This is the floor of a round hospital robot, 1,000 a year: everything stands on it, and hands sometimes lift the robot by it. In mm from the robot's axis (y along travel), it lies 39 above a mopped floor inside a skirt of 225 radius, and takes M6 pillars at (±130, ±57) and (±188, ±97), M5 screws of caster pivots at (±120, ±86) and (±120, ±106), M4 for battery mounts at (±94, ±45) and (±42, ±96), M4 for skirt tabs at (±157, ±140) and (0, ±212), and M3 at (±23, ±197) for floor sensors whose lenses cover 25 x 10 at (0, ±197). Wheels 165 x 46 at x = ±183, with 84 mm brakes on their inner sides that begin at x = ±146, turn 82.5 up and move ±7; casters sweep 55 round (±70, ±154), rocking included, and each of four pivots loads it with 120 N.

The plate is mostly a hole pattern with large windows, so I laser-cut it from S235 steel and zinc plate it against mop water. At 5 mm thick, an M5 screw gets one full diameter of thread, so the pivots, battery mounts and skirt need no nuts. Only the eight pillar holes are plain, 6.6 mm.

The outline is a 222 mm radius, 3 mm inside the skirt, cut flat at y = ±220. The casters get 56 mm radius openings, 1 mm more than their sweep, which run out through the rim. The wheel cut-outs are 168 mm long for the 165 mm tyres. The brakes reach below the plate's top, so a notch from x = 144, 72 mm long, lets them dip. Each floor sensor looks through a 30 x 14 mm window.

Fingers meet the underside when the robot is lifted, so the lower edges of outline and windows are broken by 0.4 mm.

The part in FreeCAD (millimetres):

```python
"""Base plate. A hand that lifts the robot by its hem meets the underside's outline and windows, so their edges are broken."""

import FreeCAD as App
import Part
from FreeCAD import Vector

SIDES = (1, -1)
SKIRT_SCREWS = [(-157, 140), (0, 212), (157, 140)]
CLEARANCE = {3: 3.4, 4: 4.5, 5: 5.5, 6: 6.6}
WHEEL_R = 82.5
WHEEL_W = 46
WHEEL_X = 183
BRAKE_D = 84
ROD_X = 130
ROD_Y = 57
CARRIER_W = 32
PIVOT_Y = 96
PIVOT_FLOAT = 0.5
PIVOT_FLANGE = (15, 1)
PIVOT_BLOCK = (15, 34, 20)
PIVOT_PITCH = 20
BASE_T = 5
BASE_R = 222
EDGE_BREAK = 0.4
SPACER_PITCH = (376, 194)
CASTER_X = 70
CASTER_Y = 154
CASTER_W = 24
CASTER_ROOM = 56
BRIDGE_HALF = 111
PIVOT_X = BRIDGE_HALF + PIVOT_FLANGE[1] + PIVOT_FLOAT
TRAY_PITCH = (84, 192)
STRAP_Y = 45
STRAP_SCREW_X = 94
DROP_Y, DROP_PITCH = 197, 46


def grid(pitch_x, pitch_y, x=0, y=0):
    """The four corners of a screw pattern."""
    return [(x + i * pitch_x / 2, y + j * pitch_y / 2) for i in SIDES for j in SIDES]


def pair(pitch, x=0, y=0):
    """Two screws, one behind the other."""
    return [(x, y + s * pitch / 2) for s in SIDES]


def across(pitch, x=0, y=0):
    """Two screws, side by side."""
    return [(x + s * pitch / 2, y) for s in SIDES]


RODS, CASTERS = grid(2 * ROD_X, 2 * ROD_Y), grid(2 * CASTER_X, 2 * CASTER_Y)
SPACERS = grid(*SPACER_PITCH)
HEM_SCREWS = [(x, s * y) for s in SIDES for x, y in SKIRT_SCREWS]
PIVOT_BLOCKS = grid(2 * PIVOT_X + PIVOT_BLOCK[0], 2 * PIVOT_Y)
BRIDGE_SCREWS = [p for block in PIVOT_BLOCKS for p in pair(PIVOT_PITCH, *block)]
STRAP_SCREWS = grid(2 * STRAP_SCREW_X, 2 * STRAP_Y) + grid(*TRAY_PITCH)
DROP_SCREWS = grid(DROP_PITCH, 2 * DROP_Y)
BASE_TAPS = {5: BRIDGE_SCREWS, 4: HEM_SCREWS + STRAP_SCREWS, 3: DROP_SCREWS}


def holes(patterns):
    """Cylinders through the plate for round holes, {diameter: centres}."""
    return [
        Part.makeCylinder(diameter / 2, BASE_T, Vector(x, y, 0))
        for diameter, centres in patterns.items()
        for x, y in centres
    ]


def block(width, depth, x=0, y=0):
    """A block as thick as the plate, centred on x, y."""
    return Part.makeBox(width, depth, BASE_T, Vector(x - width / 2, y - depth / 2, 0))


def upright_edges(shape):
    return [e for e in shape.Edges if e.BoundBox.ZLength > BASE_T / 2]


def base_blank():
    plate = Part.makeCylinder(BASE_R, BASE_T)
    plate = plate.common(block(2 * BASE_R + 2, 2 * (SKIRT_SCREWS[1][1] + 8)))
    for x, y in grid(2 * (CASTER_X - CASTER_W) + 150, 2 * (SKIRT_SCREWS[0][1] + 8) + 100):
        plate = plate.cut(block(150, 100, x, y))
    for x, y in across(2 * WHEEL_X + 40):
        plate = plate.cut(block(WHEEL_W + 48, 2 * WHEEL_R + 3, x, y))
    for x, y in across(2 * WHEEL_X):  # room for the brakes
        plate = plate.cut(block(2 * (WHEEL_X - ROD_X) - CARRIER_W + 4, BRAKE_D - 12, x, y))
    for x, y in CASTERS:  # room for the casters to swing
        room = Part.makeCylinder(CASTER_ROOM, BASE_T, Vector(x, y, 0))
        if x < 0:  # keeps the cylinder's seam in the open corner
            room.rotate(Vector(x, y, 0), Vector(0, 0, 1), 180)
        plate = plate.cut(room)
    plate = plate.removeSplitter()
    plate = plate.makeFillet(4, upright_edges(plate))
    for x, y in pair(2 * DROP_Y):
        window = block(30, 14, x, y)
        plate = plate.cut(window.makeFillet(4, upright_edges(window)))
    return plate.cut(holes({CLEARANCE[6]: RODS + SPACERS, **BASE_TAPS})).removeSplitter()


part = base_blank()
underside = min(part.Faces, key=lambda f: f.CenterOfMass.z)
part = part.makeChamfer(EDGE_BREAK, [e for wire in underside.Wires if len(wire.Edges) > 1 for e in wire.Edges])

result = part
Part.show(result)
```
